The pump of a heated bath is a stack of flat plates on three studs. This part is the side wall of its middle chamber, which receives the liquid coming back from an outside hose.

Measured from the casing's centre, with 0° to the right and 90° to the front:

- Sleeves on the studs hold the two neighbouring plates 14 mm apart. They are 6 mm across, at 41 mm radius.
- Both plates are 1.5 mm thick and have three slots each for this part, 1.1 × 5.7 mm at 37.4 mm radius: at 0°, 120° and 240° in the lower plate, at 60°, 180° and 300° in the upper.
- Two 12.7 mm tubes reach into the chamber, 9 mm either side and 28 mm rearward.
- Suction inside, up to 0.24 bar below the bath around it, as the chamber above draws the liquid out.
- Immersed in water, glycol or silicone oil, −20 to 200 °C.
- Quantity: 1,500 a year.

The wall has to pass between the tubes, which reach out to 35.8 mm radius, and the sleeves, which begin at 38 mm. A ring of 37 mm inside radius and 0.8 mm thickness fits, with 1.2 mm to the tubes and 0.2 mm to the sleeves.

Suction asks little of it: 0.024 MPa × 37 / 0.8 is about 1 MPa, in compression. Even without the plates' support, the ring would buckle only at E t³ / 4 r³ = 180,000 × 0.8³ / (4 × 37.4³) = 0.44 MPa, 18 times the load. I therefore laser-cut a strip of 304 stainless, roll it and weld the ends, which needs no casting tool. It is passivated afterwards.

The ring is 14 mm high like the sleeves, so its edges close against both plates while the sleeves take the studs' clamping.

Three tabs on each edge locate it in the plates' slots, so it needs no screws. They are 8° long, about 5.2 mm, and 1.3 mm high, which keeps them below the far face of a 1.5 mm plate. The upper tabs are turned 60° from the lower ones, to match the slots.

CAD program (build123d, mm):

```python
"""Band."""

from build123d import *

BAND_R, BAND_T, BAND_H, TAB_ARC, TAB_H, TABS_BELOW, TABS_ABOVE = 37, 0.8, 14, 8, 1.3, 0, 60
UP = (Align.CENTER, Align.CENTER, Align.MIN)
CUT = Mode.SUBTRACT


def ring(d, bore, length):
    with BuildPart() as sleeve:
        Cylinder(d / 2, length, align=UP)
        Cylinder(bore / 2, length, align=UP, mode=CUT)
    return sleeve.part


def band_sector(z, height, arc):
    with BuildPart() as sector:
        with BuildSketch(Plane.XZ.rotated((0, 0, -arc / 2))), Locations((BAND_R, z)):
            Rectangle(BAND_T, height, align=Align.MIN)
        revolve(revolution_arc=arc)
    return sector.part


below, above = band_sector(-TAB_H, TAB_H, TAB_ARC), band_sector(BAND_H, TAB_H, TAB_ARC)
with BuildPart() as band:
    add(ring(2 * (BAND_R + BAND_T), 2 * BAND_R, BAND_H))
    with PolarLocations(0, 3, TABS_BELOW):
        add(below)
    with PolarLocations(0, 3, TABS_ABOVE):
        add(above)

result = band.part
```
